A couch top ends in a wooden head piece that an X-ray beam must be able to pass. Two brackets, one at each edge, carry it from the steel side bars.

Datum: end of the bar, its top edge and its inner face.

- The bar is 72 mm deep there and can be welded to.
- The head piece reaches 315 mm beyond the bar. Its top lies 18 mm above the datum.
- Its underside lies 72 mm below the datum for the first 90 mm, then rises in a straight line to 4 mm below at 225 mm. The bracket must stay hidden inside.
- It is screwed down from above with M6 × 50 countersunk screws and must come off for replacement.
- Worst load: a 200 kg patient sits on the tip, so 1 kN for each bracket.
- No metal further in than 30 mm from the bar.
- 200 a year.

The load hangs 315 mm out, so the bracket is a cantilever on edge. I cut it from 15 mm S355 plate, 50 mm deep at the bar. Standing on edge it takes only 15 mm of width from the beam's way.

It laps the bar by 95 mm for the weld and reaches 175 mm beyond. From 90 mm out its lower edge rises with the head piece, down to 8 mm of depth at the tip, so it stays inside the wood.

The top edge lies 19 mm below the bar's. That leaves 37 mm of wood under the screw heads and puts 13 mm of each M6 screw into steel. Two tapped holes, 25 and 95 mm from the bar, hold the piece.

The weakest section is at the first hole: 1,000 × 290 / 4,400 = 66 MPa. The bracket is painted together with the bar after welding.

The model, in CadQuery:

```python
"""Head bracket. Welded inside each top bar; the head end lies on them.

The brief's datum lies at x = 240, y = -675, z = 839. From there +y points out beyond the bar's end, -x in toward the couch's middle, and z up.
"""

import cadquery as cq

PITCH = {3: 0.5, 4: 0.7, 5: 0.8, 6: 1, 8: 1.25, 10: 1.5, 12: 1.75, 16: 2, 20: 2.5}
TOP_HALF, TOP_Z, TOP_BAR, PANELS_Y = 265, 857, (25, 80), (-675, -1550, -2800)
HEAD_BRACKET_Y = (-770, -500)
HEAD_BRACKET_Z = (770, 820)
HEAD_BRACKET_T = 15


def pair(half, middle=0):
    return middle - half, middle + half


TOP_BAR_X = TOP_HALF - TOP_BAR[0]
HEAD_BRACKET_X = TOP_BAR_X - HEAD_BRACKET_T / 2
HEAD_END_RAMP_Y = PANELS_Y[0] + 90

(root, tip), (low, high) = HEAD_BRACKET_Y, HEAD_BRACKET_Z

# M6x50 screws come down from the top of the head end
d, length, grip = 6, 50, TOP_Z - high
seats = [(HEAD_BRACKET_X, y) for y in pair(35, PANELS_Y[0] + 60)]
thread_depth = length + 2 * PITCH[d] - grip

bracket = (
    cq.Workplane("YZ")
    .workplane(offset=HEAD_BRACKET_X)
    .polyline([(root, low), (HEAD_END_RAMP_Y, low), (tip, high - 8), (tip, high), (root, high)])
    .close()
    .extrude(HEAD_BRACKET_T / 2, both=True)
)

# Tapped holes, drilled two pitches past the thread
result = (
    bracket.copyWorkplane(cq.Workplane("XY", origin=(0, 0, high)))
    .pushPoints(seats)
    .hole(d - PITCH[d], thread_depth + 2 * PITCH[d])
    .pushPoints(seats)
    .hole(d, thread_depth)
)
```
